- Locks a tap changer's handwheel at each of five positions and takes a padlock with a 9 mm shackle there, but not between them.
- It slides upright in a boss of the wheel, 38 mm from the wheel's axis. Heights count from the boss's underside.
- Boss: 16 mm bore up to +30 mm, a 118° drill point, then an 8.2 mm hole to the top at +38 mm. The pin goes in from below.
- Knob: M6 thread 15 mm deep; rests on the boss when locked.
- Spring: 14.5 mm outside, 12.1 inside, pushes down from the bore's end; lower seat at +9 mm when locked.
- Index holes: 10.5 mm, in a fixed flange with its top at −27.5 mm. A plate with 11 mm holes covers it up to −26 mm.
- Wheel hub and flange neck: 50 mm in diameter.
- Lift: 10 mm, then a stop.
- Load: 200 N from each hand on a 178 mm circle, 36 N·m.
- Outdoors, greased. 300 a year.

At 38 mm from the axis, 36 N·m puts 36 / 0.038 = 947 N sideways on the tip. The weakest section is at the padlock hole, 24.8 mm above that force: 947 × 24.8 / 58 mm³ ≈ 400 MPa. Stainless 303 would yield, so the pin is turned from 17-4PH, which also stands the rain.

The 10 mm tip reaches 6.5 mm into the flange. The body is 15.9 mm and slides in the boss. Above the spring's seat a 10.5 mm collar meets the drill point after 10 mm of lift, with the tip 2 mm clear of the plate.

The 10 mm padlock hole runs tangentially, because the hub stands only 5 mm from the pin. Flats 9 mm apart shorten it, so a curved shackle passes. The hole starts 1 mm under the boss: a 9 mm shackle meets the boss after 2 mm of lift, with 4.5 mm of tip still engaged. Between positions the tip rides on the plate, 8 mm up, and only 3 mm of the hole shows.

CAD program (CadQuery, mm):

```python
"""Locking pin. At its height above the hub's underside."""

import math
import cadquery as cq

HUB_H = 47
BOSS_Z = 9
BOSS_BORE = 16
BOSS_DEPTH = 30
LIFT, TIP_D, TIP_L, TIP_Z, LOCK_D, LOCK_SEAT, LOCK_COLLAR_D, STEM_D = 10, 10, 8.5, -25, 15.9, 18, 10.5, 8  # from the hub
SHACKLE_D, SHACKLE_Z, SHACKLE_AF, SHACKLE_FLAT = 10, 3, 9, 12  # between flats, so that the bow of a 9 mm padlock passes
KNOB_THREAD = 12


def point_of(d):
    """Length of a 118 degree drill's point."""
    return d / 2 / math.tan(math.radians(59))


def turned(outline):
    """A solid about Z from its half section, as (diameter, z)."""
    return (
        cq.Workplane("XZ")
        .polyline([(d / 2, z) for d, z in outline])
        .close()
        .revolve(360, (0, 0, 0), (0, 1, 0))
    )


def m6_end(root, length):
    """Outline of an M6 end from its shoulder to its tip, with relief and chamfer."""
    way = math.copysign(1, length)
    return [(4.6, root), (4.6, root + 2 * way), (6, root + 2 * way), (6, root + length - 0.7 * way), (4.6, root + length)]


LOCK_STOP = BOSS_Z + BOSS_DEPTH + point_of(BOSS_BORE - LOCK_COLLAR_D)  # where the collar meets the bore's end
LOCK_TIP = [(TIP_D - 2, TIP_Z), (TIP_D, TIP_Z + 1), (TIP_D, TIP_Z + TIP_L), (LOCK_D - 1, TIP_Z + TIP_L), (LOCK_D, TIP_Z + TIP_L + 0.5)]
LOCK_STEM = [(LOCK_D, LOCK_SEAT), (LOCK_COLLAR_D, LOCK_SEAT), (LOCK_COLLAR_D, LOCK_STOP - LIFT), (STEM_D, LOCK_STOP - LIFT), (STEM_D, HUB_H)]

pin = turned([(0, TIP_Z), *LOCK_TIP, *LOCK_STEM, *m6_end(HUB_H, KNOB_THREAD), (0, HUB_H + KNOB_THREAD)])

shackle_hole = (
    cq.Workplane("XZ", origin=(0, 0, SHACKLE_Z))
    .circle(SHACKLE_D / 2)
    .extrude(LOCK_D, both=True)
)
shackle_flats = (
    cq.Workplane("XY", origin=(0, 0, SHACKLE_Z))
    .rarray(1, SHACKLE_AF + LOCK_D, 1, 2)
    .box(LOCK_D, LOCK_D, SHACKLE_FLAT)
)

result = pin.cut(shackle_hole).cut(shackle_flats)
```
